The hollow grip of a laboratory carousel needs a lid, so that no cleaner or dirt gets inside.

- The grip is moulded in blue ASA. Its rim is flat, 32.4 mm in outer radius. Heights are from this rim.
- Inside it a tongue rises to 1.3 mm: outer radius 30.55 mm, 1.1 mm thick, with a ridge 0.4 mm high on top for ultrasonic welding.
- A central boss inside the grip ends at 0.5 mm.
- The lid must find its own centre and leave an even seam with no melt showing.
- The palm rests on it when the carousel is turned; it carries none of the lift. No sharp edges.
- It may stand up to 6 mm above the rim.
- Wiped with 70% ethanol. The colour matches the grip, with no painting.
- 20,000 a year.

To weld to the grip and match its colour, the lid is moulded in ASA. It is a flat disc 2.2 mm thick with a low skirt, 3.4 mm high in all, and its rim is rounded by 2.5 mm for the palm.

The skirt's bore has a radius of 30.7 mm, 0.15 mm clear of the tongue, and centres the lid. The inner face lies at 1.3 mm, level with the tongue's top, so the welding energy goes into the 0.4 mm ridge and melts it there. The skirt stops 0.1 mm above the rim. If it touched first, it would hold the ridge off and melt in plain sight; open, it leaves a thin even line. The central boss stays 0.8 mm below the inner face.

Two plain mould halves parted at the seam are enough.

CAD program (CadQuery, mm):

```python
"""Knob cap."""

import cadquery as cq

KNOB_R = 32.4
CAP_H = 3.5
KNOB_WALL = 2.2
CAP_BORE_R = 30.7
REVEAL = 0.1

rim, ceiling = (KNOB_R - 0.1, CAP_H), CAP_H - KNOB_WALL
cap = (
    cq.Workplane("XZ")
    .polyline([(0, ceiling), (CAP_BORE_R, ceiling), (CAP_BORE_R, REVEAL), (KNOB_R, REVEAL), rim, (0, CAP_H)])
    .close()
    .revolve(360, (0, 0, 0), (0, 1, 0))
    .faces(">Z")
    .edges()
    .fillet(2.5)
)

result = cap
```
